Closing a toy quadcopter's battery box for good, this lid also carries the whole 15 g pack in the craft. The box is ABS, 25 x 42 mm about y 2.5, with its rim at z 12.7, an energy director on that rim for welding, and 1 mm walls (z from the floor, origin at the rotor centre, nose toward -y); in it a charge board with its top at z 11.9 must be held down, and bears a USB-C socket 3.26 mm high at x -2.1 and a 5 mm wide blade socket at x 5.15 that is entered from above and in front. The craft's plate lies at z 13.8, with an opening 15.8 mm wide at the front and a sprung bar at y 6.3 that is to hold the pack forward; four claws, 3 mm long and 1 mm deep, pass the sides at y -8.5 and 13.5, then carry the edges 4 mm further aft (the box's walls step in by 1 mm to let them by, from 2.5 mm in front of each of these places to 5.7 mm behind it); 200,000 a year.

The lid is injection moulded in ABS, so that it welds to the ABS box by ultrasound.

Its plate is 1 mm thick and ends 0.1 mm under the craft's plate. Notches 5 mm long at the sides let the claws past, and the edges behind them hang on the claws. A lip 0.8 mm deep centres the lid in the box and reaches the charge board's top, which keeps the board on its supports.

The USB-C socket rises to z 15.2, above the plate, so a hood 15.4 mm wide with 1 mm walls covers it up to z 16.2. It slides in the craft's opening with 0.2 mm a side. The hood is open over the blade socket, where the craft's blades enter.

A ridge 4 mm wide and 0.9 mm high, with 45° flanks, snaps past the sprung bar. Its rear flank overlaps the bar by 0.15 mm, so the bar keeps pushing the pack forward.

The part in CadQuery (millimetres):

```python
"""Battery lid."""

import cadquery as cq

WALL = 1
PLAY = 0.1
BOARD_T = 0.8
TRAY_Z = 13.8
CLAW_L = 3
ENTRY = 0.4
PACK_SLIDE = 4
DETENT_Y = 6.3
DETENT_W = 4
DETENT_H = 0.8
DETENT_LAND = 0.4
DETENT_PRELOAD = 0.15
PACK_W = 25
PACK_L = 42
PACK_Y = 2.5
PACK_Z = 1.6
PACK_R = 1.2
PACK_PLAY = 0.2  # on each side, in the craft
PACK_FRONT_Y, LID_TOP_Z, FLOOR_Z = PACK_Y - PACK_L / 2, TRAY_Z - PLAY, PACK_Z + WALL
LID_Z = LID_TOP_Z - WALL
NOTCH_W, NOTCH_YS, NOTCH_X = 5, (PACK_Y - 11, PACK_Y + 11), 11.5
TRACK_L = PACK_SLIDE + CLAW_L / 2 + PACK_PLAY + NOTCH_W / 2  # a notch and the rebate behind it
HOOD_W, HOOD_L, HOOD_Z = 15.4, 19, 16.2  # over the sockets and the chips
CELL_T = 7.5
CELL_SWELL = 1
CELL_TOP_Z = FLOOR_Z + CELL_T
CHARGER_Z = CELL_TOP_Z + CELL_SWELL
CHARGER_TOP_Z = CHARGER_Z + BOARD_T
USB_W = 8.94
USB_H = 3.26
USB_X = -2.1
SOCKET_X = 5.15
SOCKET_W = 5
SOCKET_L = 6


def pack_block(z, height, inset=0):
    return (
        cq.Workplane("XY", origin=(0, PACK_Y, z))
        .rect(PACK_W - 2 * inset, PACK_L - 2 * inset)
        .extrude(height)
        .edges("|Z")
        .fillet(max(PACK_R - inset, WALL / 2))
    )


def notches(z, height, length, grow=0):
    """Four blocks at the pack's sides, each from the front of a notch aft."""
    return (
        cq.Workplane("XY", origin=(0, 0, z))
        .pushPoints([(side * (NOTCH_X + WALL), y + (length - NOTCH_W) / 2) for y in NOTCH_YS for side in (1, -1)])
        .rect(2 * (WALL + grow), length + 2 * grow)
        .extrude(height)
    )


def hood_block(z, height, width, length):
    return cq.Workplane("XY", origin=(0, PACK_FRONT_Y + HOOD_L / 2, z)).rect(width, length).extrude(height)


def make_socket_openings():
    """The room for both sockets in the front of case and lid."""
    front = cq.Workplane("XZ", origin=(0, PACK_FRONT_Y, 0))
    usb = (
        front.center(USB_X, CHARGER_TOP_Z + USB_H / 2)
        .rect(USB_W + 2 * PLAY, USB_H + PLAY)
        .extrude(WALL + PLAY, both=True)
        .edges("|Y")
        .fillet(USB_H / 3)
    )
    between = (
        front.center(USB_X, CHARGER_TOP_Z - PLAY / 2)
        .rect(SOCKET_X - USB_X, USB_H + PLAY, centered=False)
        .extrude(WALL + PLAY, both=True)
    )
    socket = cq.Workplane("XY", origin=(SOCKET_X, PACK_FRONT_Y - WALL, CHARGER_TOP_Z - PLAY / 2)).box(
        SOCKET_W + 2 * PLAY, SOCKET_L + WALL + PLAY, HOOD_Z - CHARGER_Z, centered=(True, False, False)
    )
    return usb.union(between).union(socket)


def make_battery_lid():
    # Plate and hood
    plate = pack_block(LID_Z, WALL).cut(notches(LID_Z, WALL, NOTCH_W)).faces(">Z").edges().chamfer(ENTRY)
    hood = (
        hood_block(LID_Z, HOOD_Z - LID_Z, HOOD_W, HOOD_L)
        .edges("|Z")
        .fillet(WALL)
        .faces(">Z")
        .edges()
        .chamfer(ENTRY)
    )
    lid = plate.union(hood).cut(hood_block(LID_Z, HOOD_Z - WALL - LID_Z, HOOD_W - 2 * WALL, HOOD_L - 2 * WALL))

    # A lip that locates it in the case for welding, and holds the charge board down
    lip_h = LID_Z - CHARGER_TOP_Z
    lip = (
        pack_block(CHARGER_TOP_Z, lip_h, WALL + PLAY / 2)
        .cut(pack_block(CHARGER_TOP_Z, lip_h, 2 * WALL))
        .cut(notches(CHARGER_TOP_Z, lip_h, TRACK_L, WALL + PLAY))
        .cut(hood_block(CHARGER_TOP_Z, lip_h, HOOD_W + 2 * PLAY, HOOD_L))
    )

    # Ridge of the detent: the craft's sprung bar presses on its rear flank, and so holds the pack against its stop
    crest, rise = DETENT_Y - DETENT_LAND / 2 - DETENT_H + DETENT_PRELOAD, TRAY_Z + DETENT_H - LID_TOP_Z
    ridge = (
        cq.Workplane("YZ")
        .polyline(
            [
                (crest - DETENT_LAND - rise, LID_TOP_Z),
                (crest + rise, LID_TOP_Z),
                (crest, LID_TOP_Z + rise),
                (crest - DETENT_LAND, LID_TOP_Z + rise),
            ]
        )
        .close()
        .extrude(DETENT_W / 2, both=True)
    )
    return lid.union(lip).union(ridge).cut(make_socket_openings())


result = make_battery_lid()
```
